Fixed foot of a floor-standing robot arm; 300 a year. Datum: the slewing axis at floor level, x forward, z up.

- Floor: four M20 anchors on a 380 mm square.
- Slewing reducer: fixed Ø190 carrier, face at z 220, nine M12 screws from below at radius 75, in threes 20° apart about 0, 120 and 240°. Grease drains at (37, 64).
- Tilt: 2,200 N m at rest at full reach, 3,190 as the arm speeds up, 6,830 for a moment.
- A turning dog, 36 wide, radius 156 to 208, z 242 to 292, must be stopped through rubber at ±153°: 520 J, about 55 kN.
- Connector panel 184 × 136: face x −281, centre z 100.
- Battery hatch 104 × 116: face y 96, centre x −221, z 111.
- Rating plate 96 × 80: face y −97, centre x −219, z 101.
- Underside cover at z 10, M5 screws on Ø374.
- A Ø25 cable bundle makes half a turn inside, then rises on the axis.

The base must pass a tilting moment to four wide anchors, house a cable loop and survive a blow. A bell does the first two: it widens from radius 140 under the reducer to 195 at the foot, with a wall of about 9 mm and thick lugs at the anchors. Sand casting forms bell, connector box and stop post in one piece. A welded base would need many fitted plates.

I choose ductile iron because the post may be overloaded, and should bend before it cracks. The post tapers from 62 mm to 38 mm along the blow. A spreading plinth leads the force into the box's walls.

The carrier sits 8 mm deep in a bored seat. Its screws bear on spot-faced iron 23 mm thick. A cast bridge and a ledge hold the cables at the start of their turn. Panel, hatch and plate lie on flats cast against the core.

The part in build123d (millimetres):

```python
"""Base."""

import math
from collections import namedtuple
from functools import cache
from build123d import *

RANGE = {"J1": (-150, 150), "J2": (-90, 70), "J3": (-55, 105), "J4": (-180, 180), "J5": (-115, 115), "J6": (-360, 360)}
OVERTRAVEL = 3  # degrees from a limit of J1, J2 or J3 to its buffer
STOCK = 3  # machining stock on castings
DRAFT = 1.1  # degrees
LEAD_IN = 0.8  # chamfer of seats and spigots
ClipSize = namedtuple("ClipSize", "reach run arc grams")  # from the cable to the screw; the rubber's straight and its arc; band and rubber
CLIP_SIZE = {6: ClipSize(11.5, 4, 275, (4.4, 0.7)), 15: ClipSize(14.5, 6.74, 293, (6.6, 1.6)), 16: ClipSize(14.5, 7, 294, (6.8, 1.7)),
             22: ClipSize(16, 8.41, 301, (8.2, 2.3)), 25: ClipSize(17, 9.05, 303, (9, 2.5))}
CLEARANCE = {3: 3.4, 4: 4.5, 5: 5.5, 6: 6.6, 8: 9, 10: 11, 12: 13.5, 16: 17.5, 20: 22}
PITCH = {3: 0.5, 4: 0.7, 5: 0.8, 6: 1, 8: 1.25, 10: 1.5, 12: 1.75, 16: 2}
CENTRE = [(0, 0)]
Cut = namedtuple("Cut", "kind axis spots d mouth floor size", defaults=[None])


def polar(radius, angle, centre=(0, 0)):
    return centre[0] + radius * math.cos(math.radians(angle)), centre[1] + radius * math.sin(math.radians(angle))


def bolt_circle(d, count, start=0, centre=(0, 0)):
    return [polar(d / 2, start + 360 * k / count, centre) for k in range(count)]


def corners(width, height, centre=(0, 0)):
    return [(centre[0] + u * width / 2, centre[1] + v * height / 2) for u, v in ((1, 1), (-1, 1), (-1, -1), (1, -1))]


def clusters(bolts, start=0, centre=(0, 0)):
    """Three groups of (radius, angle): the bolts of a cycloidal carrier stand between its three cranks."""
    return [polar(radius, start + third + angle, centre) for third in (0, 120, 240) for radius, angle in bolts]


ORING_CORD, ORING_GROOVE = 2, (2.8, 1.55)
Cycloidal = namedtuple("Cycloidal", "name grams ratio carrier flange face seat body length bore sun crank bolts screw output bearing", defaults=[7])
J1_MOTOR_ANGLE = 90
CYCLOIDAL = {
    "J1": Cycloidal("hollow cycloidal reducer, size 120C, 36.75 to 1, 1176 N m, tilting moment 3920 N m", 21000, 36.75, 190, 250, 12, 72, 204, 80, 84, 80, 66,
                    [polar(115, J1_MOTOR_ANGLE + 22.5 * k) for k in range(16) if k % 8], 10, {12: [(75, -20), (75, 0), (75, 20)]}, 10),
    "J2": Cycloidal("cycloidal reducer, 141 to 1, 3000 N m", 36000, 141, 220, 302, 65, 89, 258, 129, 38, 24, 55,
                    bolt_circle(284, 12), 10, {16: [(80, -11.5), (80, 11.5)], 10: [(98, a) for a in (-31, -20, 0, 20, 31)]}),
    "J3": Cycloidal("cycloidal reducer, 141 to 1, 1100 N m", 17400, 141, 172, 244, 40, 60, 204, 94, 38, 20, 42,
                    bolt_circle(228, 16, 11.25), 8, {10: [(53, -10), (53, 10), *[(70, a) for a in (-22.5, -7.5, 7.5, 22.5)]]}),
}
ANCHOR_PITCH, LUG, LUG_H = 380, 87, 37  # four M20 anchors
ANCHORS = corners(ANCHOR_PITCH, ANCHOR_PITCH)
FOOT, FOOT_UNDER, FOOT_TOP, FOOT_BLEND = 410, 10, 31, 10  # across its hollow sides
BELL = [(195, FOOT_TOP), (152, 115), (140, 187)]  # radius, height
BELL_TOP, NECK_D, NECK_TOP, BASE_WALL = 195, 232, 228, 9
J1_FACE = 220  # the J1 carrier stands here
BOX_REAR, BOX_HALF, BOX_TOP, BOX_MIDDLE = -281, 101, 178, 100
BASE_BRIDGE, TRUNK_D = -160, 25  # all cables are tied to it
LOOP_R, LOOP_ANGLE, LOOP_LEDGE = 135, 240, 60  # the J1 loop starts in a clip under a ledge in the bell
BOTTOM_BOLTS = bolt_circle(374, 4, 45)
EARTH_X, EARTH_SPOT = -262, (0, 55)  # a boss behind the panel, left bare
J1_ZERO = (-148, 0)  # at zero a pin drops through the turntable's rim into the stop post
J1_DRAIN, DRAIN_D, DRAIN_ORING, DRAIN_Y, DRAIN_Z = polar(74, 60), 9, 12, 104, 210  # grease leaves the reducer under a crank
POST_X, POST_ROOT, POST_HEAD, POST_FOOT, POST_TOP = -189, (104, 62), (100, 38), 196, 285  # the J1 stop post tapers inside its buffer
J1_BUFFER_FLANK = (137, 231)
J1_BUFFER_REAR = (-250, 22)
PANEL_BOLTS = corners(166, 118)
PANEL_WINDOW = (140, 114)
HATCH, HATCH_Y, HATCH_SIZE, HATCH_BOLTS, HATCH_WINDOW = (-221, 111), 96, (104, 116), corners(88, 102), (92, 84)  # battery hatch
RATING_PLATE = (-219, 101)
RATING_Y = -97
RATING_SIZE = (96, 80)
BASE_SEATS = {  # cast flat against the core
    "panel face": Cut("face", "x", [(0, 93)], 80, BOX_REAR - 8, BOX_REAR, (236, 204)),
    "hatch face": Cut("pocket", "y", [HATCH], 17, BOX_HALF + 1, HATCH_Y, (HATCH_SIZE[0] + 3, HATCH_SIZE[1] + 3)),
    "rating plate face": Cut("pocket", "y", [RATING_PLATE], 17, -BOX_HALF - 1, RATING_Y, (RATING_SIZE[0] + 5, RATING_SIZE[1] + 5)),
}
BASE_CUTS = {
    "soles": Cut("pocket", "z", ANCHORS, 130, -STOCK - 1, 0),
    "anchors": Cut("drill", "z", ANCHORS, CLEARANCE[20], -STOCK, LUG_H),
    "locating holes": Cut("ream", "z", [(x, 186) for x in (-120, 120)], 8, FOOT_TOP, FOOT_UNDER),  # for two dowels in the floor plate
    "earth thread": Cut("thread", "z", [(-186, 120)], 8, FOOT_TOP, FOOT_UNDER),  # for the cell's bonding strap
    "screw seats": Cut("spot", "z", clusters(CYCLOIDAL["J1"].output[12]), 22, BELL_TOP - 1, BELL_TOP + 2),
    "top": Cut("pocket", "z", CENTRE, NECK_D + 3, NECK_TOP + STOCK + 1, NECK_TOP),
    "carrier seat": Cut("seat", "z", CENTRE, CYCLOIDAL["J1"].carrier, NECK_TOP, J1_FACE),
    "carrier screws": Cut("drill", "z", clusters(CYCLOIDAL["J1"].output[12]), CLEARANCE[12], J1_FACE, BELL_TOP),
    "zero hole": Cut("ream", "z", [J1_ZERO], 8, POST_TOP, POST_TOP - 14),
    "drain": Cut("spot", "z", [J1_DRAIN], DRAIN_D, J1_FACE, DRAIN_Z - 5),
    "drain O-ring groove": Cut("groove", "z", [J1_DRAIN], DRAIN_ORING + ORING_CORD, J1_FACE, J1_FACE - ORING_GROOVE[1]),
    "outlet face": Cut("pocket", "z", [(45, DRAIN_Y + 14)], 17, NECK_TOP + STOCK, BELL_TOP + 4, (56, 28)),
    "outlet way": Cut("drill", "y", [(J1_DRAIN[0], DRAIN_Z)], DRAIN_D, DRAIN_Y, J1_DRAIN[1]),
    "J1 grease outlet": Cut("port", "y", [(J1_DRAIN[0], DRAIN_Z)], 10, DRAIN_Y, DRAIN_Y - 12),
    "bottom screws": Cut("tap", "z", BOTTOM_BOLTS, 5, FOOT_UNDER, FOOT_UNDER + 10),
    "clip screw": Cut("tap", "z", [polar(LOOP_R + CLIP_SIZE[TRUNK_D].reach, LOOP_ANGLE)], 5, LOOP_LEDGE, LOOP_LEDGE + 10),
    "earth screw": Cut("tap", "x", [EARTH_SPOT], 5, EARTH_X, EARTH_X + 12),
    "screen screw": Cut("tap", "x", [(EARTH_SPOT[0] - 18, EARTH_SPOT[1])], 5, EARTH_X, EARTH_X + 12),
    "panel screws": Cut("thread", "x", [(y, BOX_MIDDLE + z) for y, z in PANEL_BOLTS], 6, BOX_REAR, BOX_REAR + 12),
    "hatch screws": Cut("thread", "y", [(HATCH[0] + x, HATCH[1] + z) for x, z in HATCH_BOLTS], 5, HATCH_Y, HATCH_Y - 9),
}
DOG_SIZE = (52, 36, 56)
PLANE = {"x": Plane.YZ, "y": Plane.XZ, "z": Plane.XY}
WAY = {"x": Vector(1, 0, 0), "y": Vector(0, 1, 0), "z": Vector(0, 0, 1)}


def point(axis, level, spot=(0, 0)):
    return PLANE[axis].from_local_coords(spot) + WAY[axis] * level


def stand(axis, level, spot=(0, 0), way=1, turn=0):
    """The place of a piece whose own z runs along an axis, one way or the other."""
    return Location(Plane(point(axis, level, spot), x_dir=PLANE[axis].x_dir, z_dir=WAY[axis] * way)) * Rot(0, 0, turn)


def plates(size, radius, spots=CENTRE):
    with BuildSketch() as sketch:
        with Locations(*spots):
            if 2 * radius == min(size):
                SlotOverall(max(size), min(size), rotation=90 * (size[1] > size[0]))
            else:
                RectangleRounded(*size, radius) if radius else Rectangle(*size)
    return sketch.sketch


def outline(points):
    """A polygon; a third number rounds that corner."""
    flat = [p[:2] for p in points]
    anticlockwise = sum(a[0] * b[1] - a[1] * b[0] for a, b in zip(flat, flat[1:] + flat[:1])) > 0
    with BuildSketch() as sketch:
        Polygon(*(flat if anticlockwise else flat[::-1]), align=None)
        for p in points:
            if len(p) == 3:
                fillet(sketch.vertices().sort_by_distance((p[0], p[1], 0))[0], p[2])
    return sketch.sketch


def belted(circles):
    """The outline of a band drawn round circles (u, v, radius), listed anticlockwise."""
    pairs = list(zip(circles, circles[1:] + circles[:1]))
    normals = [math.degrees(math.atan2(b[1] - a[1], b[0] - a[0]) - math.acos((a[2] - b[2]) / math.dist(a[:2], b[:2]))) for a, b in pairs]
    with BuildSketch() as sketch:
        with BuildLine():
            for k, (a, b) in enumerate(pairs):
                before, after = normals[k - 1], normals[k]
                ThreePointArc(*[polar(a[2], angle, a) for angle in (before, before + (after - before) % 360 / 2, after)])
                Line(polar(a[2], after, a), polar(b[2], after, b))
        make_face()
    return sketch.sketch


def prism(sketch, axis, start, end, draft=0, edge=0):
    """A sketch extruded along an axis; draft narrows it toward the end, whose edges may be rounded."""
    with BuildPart() as solid:
        extrude(sketch, abs(end - start), dir=(0, 0, 1), taper=draft)
        if edge:
            fillet(solid.edges().group_by(Axis.Z)[-1], edge)
    forward = PLANE[axis].z_dir.dot(WAY[axis]) * (end - start) > 0
    return Pos(WAY[axis] * start) * PLANE[axis].location * (solid.part if forward else solid.part.mirror(Plane.XY))


def turned(profile, axis="z", spot=(0, 0)):
    """A profile of (radius, level) revolved about an axis."""
    with BuildPart() as solid:
        revolve(Plane.XZ * outline(profile), Axis.Z)
    return solid.part if (axis, spot) == ("z", (0, 0)) else stand(axis, 0, spot) * solid.part


def ring(bore, d, start, end):
    return turned([(bore / 2, start), (d / 2, start), (d / 2, end), (bore / 2, end)])


def chips(cut):
    """The metal that a machined feature takes away, a solid for each spot."""
    if cut.size:
        return [prism(plates(cut.size, cut.d / 2, [spot]), cut.axis, cut.floor, cut.mouth) for spot in cut.spots]
    r, depth = cut.d / 2, abs(cut.mouth - cut.floor)
    wall = [(r, 0), (r, depth)]
    if cut.kind == "seat":
        wall = [(r + LEAD_IN, 0), (r, LEAD_IN), (r, depth)]
    if cut.kind == "tap":  # the tap drill goes three pitches deeper
        wall += [(r - PITCH[cut.d] / 2, depth), (r - PITCH[cut.d] / 2, depth + 3 * PITCH[cut.d])]
    tool = turned([(0, 0), *wall, (0, wall[-1][1])])
    if cut.kind == "groove":
        tool = ring(cut.d - ORING_GROOVE[0], cut.d + ORING_GROOVE[0], 0, depth)
    return [stand(cut.axis, cut.mouth, spot, math.copysign(1, cut.floor - cut.mouth)) * tool for spot in cut.spots]


def machine(cuts):
    """Takes machined features out of the part that is being built."""
    for cut in cuts.values():
        if cut.kind == "face":
            add(chips(cut), mode=Mode.SUBTRACT)
    add([chip for cut in cuts.values() if cut.kind != "face" for chip in chips(cut)], mode=Mode.SUBTRACT)


def tie_bridge(x, z):
    """A cast loop for a cable tie, from the bundle's side at z to the wall above."""
    middle = [(x, z + 45)]
    return prism(plates((36, 90), 8, middle) - plates((22, 76), 4, middle), "y", -4, 4)


@cache
def stop_post():
    with BuildPart() as post:
        loft([Plane.XY.offset(z) * plates(size, 8, [(POST_X, 0)]) for z, size in ((POST_FOOT, POST_ROOT), (POST_TOP, POST_HEAD))], ruled=True)
        fillet(post.edges().group_by(Axis.Z)[-1], 2)
    return post.part


def j1_buffer_plan():
    """A wedge round the post, whose flanks the dog meets flat."""
    flank = [Vector(radius, DOG_SIZE[1] / 2).rotate(Axis.Z, RANGE["J1"][1] + OVERTRAVEL) for radius in J1_BUFFER_FLANK]
    half = [*[(p.X, p.Y) for p in flank], J1_BUFFER_REAR]
    return outline([(x, side * y, 6) for side in (1, -1) for x, y in half[::side]])


def stop_stand():
    """The post on its plinth, which leads the blow into the walls of the box."""
    with BuildPart() as plinth:
        add(prism(j1_buffer_plan(), "z", POST_FOOT, BOX_TOP - 8, -12))
        add(stop_post())
        fillet(plinth.edges().filter_by_position(Axis.Z, POST_FOOT, POST_FOOT).filter_by(lambda e: stop_post().distance_to(e @ 0.5) < 0.01), 4)
    return plinth.part


def base_skin():
    with BuildPart() as skin:
        with BuildSketch(Plane.XZ) as bell:
            with BuildLine():
                ThreePointArc(*BELL)
                shoulder, toe = (BELL[-1][0] - 8, BELL_TOP), FOOT / 2 - 4.5
                RadiusArc(BELL[-1], shoulder, -8.5)
                Polyline(shoulder, (NECK_D / 2 + 1, BELL_TOP), (NECK_D / 2, NECK_TOP + STOCK), (0, NECK_TOP + STOCK), (0, FOOT_UNDER), (toe, FOOT_UNDER), (toe, FOOT_TOP), BELL[0])
            make_face()
            fillet(bell.vertices().sort_by_distance((*BELL[0], 0))[0], FOOT_BLEND)
        revolve(axis=Axis.Z)
        tip = ANCHOR_PITCH / 2 + 32
        with BuildSketch() as foot:  # its sides sweep in between the lugs
            with BuildLine():
                for quarter in range(4):
                    side = [Vector(p).rotate(Axis.Z, 90 * quarter) for p in ((tip + 5, LUG - tip - 20), (FOOT / 2, 0), (tip + 5, tip - LUG + 20), (tip + 5, tip + 5), (tip - LUG + 20, tip + 5))]
                    ThreePointArc(*side[:3])
                    FilletPolyline(*side[2:], radius=45)
            make_face()
        add(prism(foot.sketch, "z", FOOT_UNDER, FOOT_TOP, 3, 3))
        lug = outline([(tip, tip, 40), (tip - LUG + 14, tip, 14), (tip - LUG, tip - LUG, 40), (tip, tip - LUG + 14, 14)])
        for quarter in range(4):
            add(prism(Rot(0, 0, 90 * quarter) * lug, "z", FOOT_UNDER, LUG_H, 2, 3))
            add(prism(Rot(0, 0, 90 * quarter) * lug, "z", FOOT_UNDER, -STOCK, 2))
        add(prism(plates((220, 2 * BOX_HALF), 12, [(BOX_REAR - 6 + 110, 0)]), "z", FOOT_UNDER, BOX_TOP, DRAFT, 7))  # connector box
        fillet(skin.edges(Select.NEW), 8)
        add(stop_stand())
    return skin.part


def base_room():
    with BuildPart() as room:
        with BuildSketch(Plane.XZ):
            with BuildLine():
                wall = [(BELL[0][0] - 2 * BASE_WALL, FOOT_TOP + 8), (BELL[1][0] - BASE_WALL - 1, BELL[1][1]), (BELL[2][0] - BASE_WALL, BELL[2][1] - 19)]
                ThreePointArc(*wall)
                Polyline(wall[-1], (NECK_D / 2 - 24, BELL_TOP), (57, BELL_TOP), (57, NECK_TOP + 10), (0, NECK_TOP + 10), (0, 0), (wall[0][0], 0), wall[0])
            make_face()
        revolve(axis=Axis.Z)
        add(prism(plates((2 * BOX_HALF - 24, BOX_TOP - 28), 5, [(0, BOX_TOP / 2 + 4)]), "x", -70, BOX_REAR + 12, edge=2))
        add(prism(plates(PANEL_WINDOW, 12, [(0, BOX_MIDDLE)]), "x", BOX_REAR + 20, BOX_REAR - 15))
        add(prism(plates(HATCH_WINDOW, 6, [HATCH]), "y", 80, BOX_HALF + 8))
        add([chips(seat)[0] for seat in BASE_SEATS.values()])
        add(tie_bridge(BASE_BRIDGE, BOX_MIDDLE + TRUNK_D / 2), mode=Mode.SUBTRACT)
        add(prism(belted([(*polar(r, LOOP_ANGLE), 10) for r in (LOOP_R, BELL[0][0])]), "z", LOOP_LEDGE, LOOP_LEDGE + 16, edge=3), mode=Mode.SUBTRACT)
        add(prism(plates((40, 54), 4, [(EARTH_SPOT[0] - 9, EARTH_SPOT[1] - 17)]), "x", EARTH_X, EARTH_X + 20), mode=Mode.SUBTRACT)
    return room.part


with BuildPart() as base:
    add(base_skin())
    add(base_room(), mode=Mode.SUBTRACT)
    machine(BASE_CUTS)

result = base.part
```
